- First gear of a servo's train: it sits on the motor's shaft and drives a brass wheel at 5:1.
- Measure from the motor's front face, z 0, in mm.
- Shaft: 1.5 h6, plain round, ending at z 3.6. The motor's boss reaches z 1.3.
- Driven wheel: 50 teeth, module 0.3, shift -0.5, axis 9.0 away, z 2.4 to 3.6.
- Surroundings: the pinion, already on the motor, goes up into a fixed hole that narrows from 5.02 to 4.5 across and is closed at z 4.0.
- Duty: 5.3 mN·m at stall, 15,600 rpm running free, reversing all the time.
- Light grease. Fifty thousand a year.

A ratio of 5:1 against 50 teeth gives ten. At that number the teeth would be undercut, so they get a shift of +0.5, which also fits the wheel's -0.5 at standard centres. The tip diameter is 3.85 mm, 0.3 mm a side clear at the narrow end of the hole.

The load is small, 5.3 / 1.5 = 3.5 N, but each tooth comes round 15,600 times a minute. Steel is worth having for wear. I use 42CrMo4 bar at 30 HRC, turned, reamed and hobbed, with no heat treatment to follow.

A plain shaft offers nothing to key on, so the bore is reamed to 1.48 mm and pressed on 0.02 mm tight. The root is 2.55 mm across, which leaves about 0.5 mm of wall round the bore. The wheel needs only 1.2 mm of teeth. I make the pinion 2 mm long for more grip on the shaft, and it still stays 0.3 mm off the motor's boss.

The part in CadQuery (millimetres):

```python
"""Motor pinion. z = 0 is its lower end, which sits 1.6 above the motor's front face."""

import math
import cadquery as cq


class Gear:
    def __init__(self, module, teeth, shift, tip_d, face, thinned=0.02):
        self.module = module
        self.teeth = teeth
        self.shift = shift
        self.tip_d = tip_d
        self.face = face
        self.thinned = thinned  # its share of the backlash


MOTOR_PINION = Gear(0.3, 10, 0.5, 3.85, 2)
PRESSURE_ANGLE = 20
MOTOR_PRESS = 0.02
BREAK = 0.1
LEAD_IN = 0.3
MOTOR_SHAFT_D = 1.5


def polar(r, degrees):
    return r * math.cos(math.radians(degrees)), r * math.sin(math.radians(degrees))


def root_d(gear):
    return gear.module * (gear.teeth - 2.5 + 2 * gear.shift)


def tooth_gaps(gear):
    """The gaps between involute teeth, with one tooth on +x."""
    alpha = math.radians(PRESSURE_ANGLE)
    pitch_r = gear.module * gear.teeth / 2
    base_r, root_r, outer_r = pitch_r * math.cos(alpha), root_d(gear) / 2, gear.tip_d / 2 + 0.01
    thickness = gear.module * (math.pi / 2 + 2 * gear.shift * math.tan(alpha)) - gear.thinned

    def involute(angle):
        return math.tan(angle) - angle

    def flank(r):
        half_tooth = thickness / 2 / pitch_r + involute(alpha) - involute(math.acos(min(1, base_r / r)))
        return polar(r, 180 / gear.teeth - math.degrees(half_tooth))

    upper = [flank(root_r + (outer_r - root_r) * k / 4) for k in range(5)]
    lower = [(x, -y) for x, y in upper]
    gap = (
        cq.Workplane("XY")
        .moveTo(*upper[0])
        .spline(upper[1:], includeCurrent=True)
        .lineTo(outer_r + gear.module, 0)
        .lineTo(*lower[-1])
        .spline(lower[-2::-1], includeCurrent=True)
        .threePointArc((root_r, 0), upper[0])
        .close()
        .extrude(gear.face)
        .val()
    )
    return (
        cq.Workplane("XY")
        .polarArray(0, 180 / gear.teeth, 360, gear.teeth)
        .eachpoint(lambda loc: gap.moved(loc))
    )


result = (
    cq.Workplane("XY")
    .circle(MOTOR_PINION.tip_d / 2)
    .extrude(MOTOR_PINION.face)
    .edges("%CIRCLE")
    .chamfer(2 * BREAK)
    .cut(tooth_gaps(MOTOR_PINION))
)
for end in (">Z", "<Z"):
    result = (
        result.faces(end)
        .workplane(origin=(0, 0, 0))
        .cskHole(MOTOR_SHAFT_D - MOTOR_PRESS, MOTOR_SHAFT_D + 2 * LEAD_IN, 90)
    )
```
